Four pairs of heavy battery leads are screwed to a circuit board in a drone, and each pair needs an insulating guard. We need 240 a year.

Take the board's face as datum. Two square posts, 10 mm wide and 7 mm high, stand 14 mm apart between centres. A ring lug lies on each, 9 mm across its ring. Its sleeved barrel is 7.5 mm thick, ends 16 mm from the post's centre and reaches 14.7 mm above the board. Both leads leave the same way, square to the line of posts.

The supply is 52 V when full, with 200 A peaks. Plus and minus must never touch, even if a screw loosens in vibration. The lugs and their M4 screws go in from above, after the guard. An insulating lid then closes it, held by one 2.2 mm tapping screw midway between the leads, 12 mm from the line of posts.

A lug reaches 16 mm from its screw and its neighbour is only 14 mm away, so a lug that turned could short the battery. The guard must therefore stop rotation as well as part the poles.

I sinter it in PA12: it insulates, and 240 pieces a year don't repay a mould.

Two wells, 10.4 mm square, slip over the posts with 0.2 mm of play all round. From each well a channel 7.9 mm wide leads out to 19 mm, past the end of the barrel, and holds it straight. The channels' floor lies at 6.5 mm, 0.5 mm under the top of the posts, as the lug must rest on metal and not on nylon. Sintered PA12 varies by about 0.3 mm either way, so a floor only 0.1 mm under the posts could stand 0.2 mm above them, hold the lug off its contact and let the joint run hot. At 6.5 mm the floor leaves the lug 0.2 mm clear at worst.

The wall between the channels is 6.1 mm thick. That leaves 2.2 mm on each side of the lid screw's 1.7 mm pilot hole. The outer walls of the wells are 1.3 mm. At 15 mm high the guard stands just above the barrels, so the lid lies flat.

CAD program (CadQuery, mm):

```python
"""Terminal guard."""

import cadquery as cq

PILOT = 1.7
POLE_PITCH = 14
TERMINAL_POST = (10, 7)
RING_LUG = (9, 1, 7.5, 16)
GUARD_WALL, GUARD_PLAY, GUARD_REACH, GUARD_HEIGHT, GUARD_SCREW_X = 1.3, 0.2, 19, 15, 12


def make_terminal_guard():
    """Slips over a pair of terminals: a wall parts plus from minus, and each lug lies along x in a channel, in which it can't turn."""
    (side, height), barrel = TERMINAL_POST, RING_LUG[2]
    well, channel, floor = side + 2 * GUARD_PLAY, barrel + 2 * GUARD_PLAY, height - 0.5  # sintering varies by 0.3, and the lug must rest on the post
    half = well / 2 + GUARD_WALL

    body = (
        cq.Workplane("XY", origin=(-half, 0, 0))
        .box(GUARD_REACH + half, POLE_PITCH + 2 * half, GUARD_HEIGHT, centered=(False, True, False))
        .edges("|Z")
        .fillet(1.5)
    )
    underside = cq.Workplane("XY", origin=(half, 0, 0)).box(
        GUARD_REACH - half, 40, floor - GUARD_WALL, centered=(False, True, False)
    )
    wells = (
        cq.Workplane("XY")
        .rarray(1, POLE_PITCH, 1, 2)
        .rect(well, well)
        .extrude(GUARD_HEIGHT)
    )
    channels = (
        cq.Workplane("XY", origin=(GUARD_REACH / 2, 0, floor))
        .rarray(1, POLE_PITCH, 1, 2)
        .rect(GUARD_REACH, channel)
        .extrude(GUARD_HEIGHT)
    )
    screw = (
        cq.Workplane("XY", origin=(GUARD_SCREW_X, 0, floor))
        .circle(PILOT / 2)
        .extrude(GUARD_HEIGHT)
    )
    return body.cut(underside).cut(wells).cut(channels).cut(screw)


result = make_terminal_guard()
```
